One servo closes three fingers of a prosthetic hand, and this piece must share its pull equally among them even when one finger has already met the object. The servo's line loops round a 2 mm steel pin and pulls up to 91 N; against it pull one 0.5 mm line that joins the little and ring fingers and a second that ends here, from the middle finger. The piece slides in a dry lane 16.1 mm wide and 4.6 mm high, swings up to 50 degrees each way about the pin, whose axis is 6.3 mm from one wall and 9.8 mm from the other, and 12 are needed a year.

Equal shares follow from the arms. The joined line passes round a post 3.5 mm from the pin and pulls there with twice the finger tension; the single line is hitched to a post 7 mm out on the other side. Twice the force at half the arm balances as long as the lines run clear of the pin. With the short arm more than 28 degrees back, toward the servo, the joined line's inner strand rests on the loop round the pin: 3.5 × cos 28° = 3.1 mm, which is all that post, pin and lines take up (1.35 + 1.75). At 50 degrees the middle finger then gets nearly a fifth more than the mean of the other two. That swing takes up 10.5 × sin 50° = 8 mm of line between them, of the 18.4 mm that closes a finger.

Two cheeks of 1.1 mm with a 2 mm gap keep the lines on their 2.2 mm posts. The whole is 15.5 x 5 x 4.2 mm and leaves 0.3 mm at each side wall.

At 91 N the long arm carries 30 N, so the bending moment at the pin is 30.3 × 7 = 212 N mm. Across both cheeks, less the 2.2 mm pin hole, that gives about 25 MPa. Resin printing suits the small posts and leaves them smooth, which matters because the joined line has to slide. Its friction still makes the two fingers' shares differ while it moves, and holds the difference once it has stopped: at a coefficient of 0.15, half a turn round the post allows e^(0.15π) = 1.6 to 1, or 37 N against 23 N at full pull.

As drawn, then, the piece does not share the pull equally, and two things must change. Arms of 4.9 and 9.8 mm keep the inner strand clear up to 50 degrees (4.9 × cos 50° = 3.15 mm) and take up 14.7 × sin 50° = 11.3 mm. They need a lane 20.3 mm wide, with its walls 7.7 and 12.6 mm from the pin's axis, and raise the stress in the cheeks to 25 × 9.8 / 7 = 35 MPa. A finger that stops more than 11.3 mm of line before the others still gets an unequal share. The short arm's post must become a greased 2.2 mm brass roller on a 1 mm hardened steel pin. Friction then acts at 0.5 mm against the line's 1.35 mm, 0.15 × 0.5 / 1.35 = 0.056, which allows 1.056 / 0.944 = 1.12 to 1, or 32 N against 29 N.

The model, in CadQuery:

```python
"""Balance lever. Two cheeks and two posts. The servo's line pulls on its pin, at the origin. One line runs from the little finger round the short arm's post to the ring finger,
and the middle finger's is hitched to the long arm's, so each of the three gets about a third of the pull, as far as the lever's swing makes up for where the others stop."""

import cadquery as cq

LEVER_ARMS, LEVER_W, LEVER_POST, LEVER_CHEEK, LEVER_GAP, LEVER_PIN = (-3.5, 7), 5, 2.2, 1.1, 2, (2, 6)
LEVER_T = 2 * LEVER_CHEEK + LEVER_GAP

cheek = (
    cq.Workplane("XY")
    .center(sum(LEVER_ARMS) / 2, 0)
    .slot2D(LEVER_ARMS[1] - LEVER_ARMS[0] + LEVER_W, LEVER_W)
    .extrude(LEVER_CHEEK)
)
posts = cq.Workplane("XY").pushPoints([(x, 0) for x in LEVER_ARMS]).circle(LEVER_POST / 2).extrude(LEVER_T)
pin_hole = cq.Workplane("XY").circle((LEVER_PIN[0] + 0.2) / 2).extrude(LEVER_T)

result = posts.union(cheek).union(cheek.translate((0, 0, LEVER_CHEEK + LEVER_GAP))).cut(pin_hole)
```
